This plate joins a welding robot's fixed pedestal to the reducer of its vertical axis; we need 1,500 a year. Measure from that axis and the pedestal's top. The pedestal has four M16 threads on a 240 mm square and 12 mm locating pins at (-95, 90) and (100, -80). The reducer's output ring is 112 mm across and 58 mm up, with 24 M5 threads and a 4 mm pin at 37.5° on a 98 mm circle. Its screws, two grease points and the central motor screw are reached only from below. It brings 433 N m of twist and, in a crash, 2,200 N m of tilt.

A 20 by 60 mm stop pin at (0, 120) must end 73 mm up, where a rib hits it sideways with 20 kN in a crash. Other turning parts stay above 62 mm. Two M10 lifting eyes, an M8 thread for equipment at (-122, 50) and a 6 mm zeroing pin at (18, -124) also need places.

Tilt and crash loads call for a stiff, heavy piece that never moves, so I use grey iron, sand cast over one core and then milled. The plate is 26 mm thick, and a boss about 156 mm across rises from it to 61 mm, with a 26 mm fillet at its root.

A pocket 132 mm wide and 41 mm deep from below leaves 17 mm of iron under the ring. M5x35 screws then reach 18 mm into the reducer. The tilt pulls the worst one by 4 × 2,200/(24 × 0.098) = 3.7 kN. An M8 hole on the axis gives access to the motor screw and lets old grease out; an M6 hole 34 mm off takes the new. Both are plugged.

The stop pin sits 24 mm deep in a boss 64 by 34 mm. Its long side lies along the blow, so there is over 20 mm of iron in front of the pin. Low pads carry the lifting threads, and slots cross the underside. An M10 eye is 45 mm high, so on its pad it ends 74 mm up, 12 mm inside the turning parts' room: both eyes must come out before the axis turns. Whoever unhooks the slings has to know that, so a yellow label, 50 by 18 mm, goes onto the painted side of the plate by each pad: "Remove eye before axis turns".

The part in CadQuery (millimetres):

```python
"""Base plate. z counts from the floor: the pedestal's top lies at z = 281. J1 is the vertical axis."""

import cadquery as cq

CLEARANCE = {5: 5.5, 16: 17.5}
COUNTERBORE = {16: 32}
LEAD_IN = 0.5  # chamfer at the mouth of every hole that is bored or reamed to a fit
SMALL_DOWEL = (4, 10)
LARGE_DOWEL = (12, 24)
MASTER_PIN = 6
DRAFT = 1.5

OUTPUT, OUTPUT_CIRCLE = 112, 98  # the vertical axis's reducer
OUTPUT_DOWEL = 37.5
OUTPUT_RECESS = 3
OUTPUT_GRIP = 18
ACCESS = 8  # a plug on the axis: old grease comes out there, and a key reaches the draw screw when a motor is changed
INLET_RADIUS = 34  # a second plug: new grease goes in there, at the teeth
BASE, BASE_CORNER, BOLT_SQUARE = 284, 26, 240
PEDESTAL_TOP = 281
PLATE_DOWELS, J1_MASTER = [(-95, 90), (100, -80)], (18, -124)
PLATE_TOP, J1_FACE, J1_BOSS, J1_BOSS_FILLET, BOLT_SINK = 307, 342, 156, 26, 6
PLATE_SLOT = [(-58, -1), (58, -1), (56, 3), (44, 3), (38, 15), (-38, 15), (-44, 3), (-56, 3)]
LIFTING_PADS = [(80, -104), (95, 80)]  # an eye left in is hit when J1 turns: a label on the plate's side by each pad says to remove it
EQUIPMENT_PAD, PAD_HEIGHT, CORNER_START, CORNER_TOP = (-122, 50), 3, 47, PLATE_TOP + 2
STOP_PIN, STOP_PIN_AT, STOP_PIN_SUNK, STOP_BOSS = (20, 60), (0, 120), 24, 11
PLATE_PADS = [((120, -54), 34, 9), *((place, 30, PAD_HEIGHT) for place in (*LIFTING_PADS, EQUIPMENT_PAD))]  # place, diameter, height
PLATE_POCKET = 132
J1_SCREW_SEAT = J1_FACE - OUTPUT_RECESS + OUTPUT_GRIP - 35


def level(z):
    """A horizontal workplane at that height, centred on J1."""
    return cq.Workplane("XY", origin=(0, 0, z))


def rounded(width, height, radius):
    return cq.Sketch().rect(width, height).vertices().fillet(radius)


# plate and J1 boss
plate = (
    level(PEDESTAL_TOP)
    .placeSketch(rounded(BASE, BASE, BASE_CORNER))
    .extrude(PLATE_TOP - PEDESTAL_TOP, taper=DRAFT)
    .faces(">Z")
    .edges()
    .fillet(3)
    .copyWorkplane(level(PLATE_TOP))
    .circle(J1_BOSS / 2 + 1)
    .extrude(J1_FACE - PLATE_TOP, taper=DRAFT)
    .edges(cq.selectors.NearestToPointSelector((0, 0, PLATE_TOP)))
    .fillet(J1_BOSS_FILLET)
)

# round pads
for (x, y), diameter, height in PLATE_PADS:
    plate = (
        plate.copyWorkplane(level(PLATE_TOP))
        .moveTo(x, y)
        .circle(diameter / 2)
        .extrude(height, taper=25)
        .edges(cq.selectors.NearestToPointSelector((x, y, PLATE_TOP)))
        .fillet(2)
    )

# stop pin's boss
stop_boss = (
    cq.Workplane("XY", origin=(*STOP_PIN_AT, PLATE_TOP))
    .placeSketch(rounded(64, 34, 16))
    .extrude(STOP_BOSS, taper=3)
    .faces(">Z")
    .edges()
    .fillet(2)
)
plate = plate.union(stop_boss)

# corner pads
edge = BASE / 2 - 4
corner_outline = (
    cq.Sketch()
    .polygon([(edge, CORNER_START), (edge, edge), (CORNER_START, edge), (edge, CORNER_START)])
    .vertices("<X or <Y")
    .fillet(3)
    .reset()
    .vertices(">XY")
    .fillet(BASE_CORNER - 4)
)
corner = level(PLATE_TOP).placeSketch(corner_outline).extrude(CORNER_TOP - PLATE_TOP, taper=30)
for angle in (0, 90, 180, 270):
    plate = plate.union(corner.rotate((0, 0, 0), (0, 0, 1), angle))

# slots in the underside: one right across, one from the middle to -Y
slot = cq.Sketch().polygon([*PLATE_SLOT, PLATE_SLOT[0]]).vertices(">Y").fillet(3)
plate = plate.cut(cq.Workplane("YZ", origin=(-BASE, 0, PEDESTAL_TOP)).placeSketch(slot).extrude(2 * BASE))
plate = plate.cut(cq.Workplane("XZ", origin=(0, 0, PEDESTAL_TOP)).placeSketch(slot).extrude(BASE))

# screw pocket and output seat
plate = (
    plate.copyWorkplane(level(PEDESTAL_TOP))
    .circle(PLATE_POCKET / 2)
    .cutBlind(J1_SCREW_SEAT - PEDESTAL_TOP)
    .copyWorkplane(level(J1_FACE))
    .circle(OUTPUT / 2)
    .cutBlind(-OUTPUT_RECESS)
    .faces(">Z")
    .edges(cq.selectors.RadiusNthSelector(0))
    .chamfer(LEAD_IN)
)

# output screws, output dowel, access plug and grease inlet
seat = level(J1_FACE - OUTPUT_RECESS)
plate = (
    plate.copyWorkplane(seat)
    .polarArray(OUTPUT_CIRCLE / 2, 0, 360, 24)
    .hole(CLEARANCE[5])
    .copyWorkplane(seat)
    .polarArray(OUTPUT_CIRCLE / 2, OUTPUT_DOWEL, 360, 1)
    .cskHole(SMALL_DOWEL[0], SMALL_DOWEL[0] + 2 * LEAD_IN, 90, SMALL_DOWEL[1] / 2 + 1)
    .copyWorkplane(seat)
    .pushPoints([(0, 0)])
    .hole(ACCESS)
    .copyWorkplane(seat)
    .pushPoints([(0, -INLET_RADIUS)])
    .hole(6)
)

# dowels, from below: the workplane's y points to -Y
underside = cq.Workplane(cq.Plane((0, 0, PEDESTAL_TOP), (1, 0, 0), (0, 0, -1)))
plate = (
    plate.copyWorkplane(underside)
    .pushPoints([(x, -y) for x, y in PLATE_DOWELS])
    .cskHole(LARGE_DOWEL[0], LARGE_DOWEL[0] + 2 * LEAD_IN, 90, LARGE_DOWEL[1] / 2 + 1)
)

# mastering hole, plate bolts, stop pin, lifting pads and equipment pad
plate = (
    plate.copyWorkplane(level(PLATE_TOP))
    .pushPoints([J1_MASTER])
    .cskHole(MASTER_PIN, MASTER_PIN + 2 * LEAD_IN, 90)
    .copyWorkplane(level(CORNER_TOP))
    .rarray(BOLT_SQUARE, BOLT_SQUARE, 2, 2)
    .cboreHole(CLEARANCE[16], COUNTERBORE[16], BOLT_SINK)
    .copyWorkplane(level(PLATE_TOP + STOP_BOSS))
    .pushPoints([STOP_PIN_AT])
    .cskHole(STOP_PIN[0], STOP_PIN[0] + 2 * LEAD_IN, 90, STOP_PIN_SUNK)
    .copyWorkplane(level(PLATE_TOP + PAD_HEIGHT))
    .pushPoints(LIFTING_PADS)
    .hole(10)
    .copyWorkplane(level(PLATE_TOP + PAD_HEIGHT))
    .pushPoints([EQUIPMENT_PAD])
    .hole(8)
)

result = plate
```
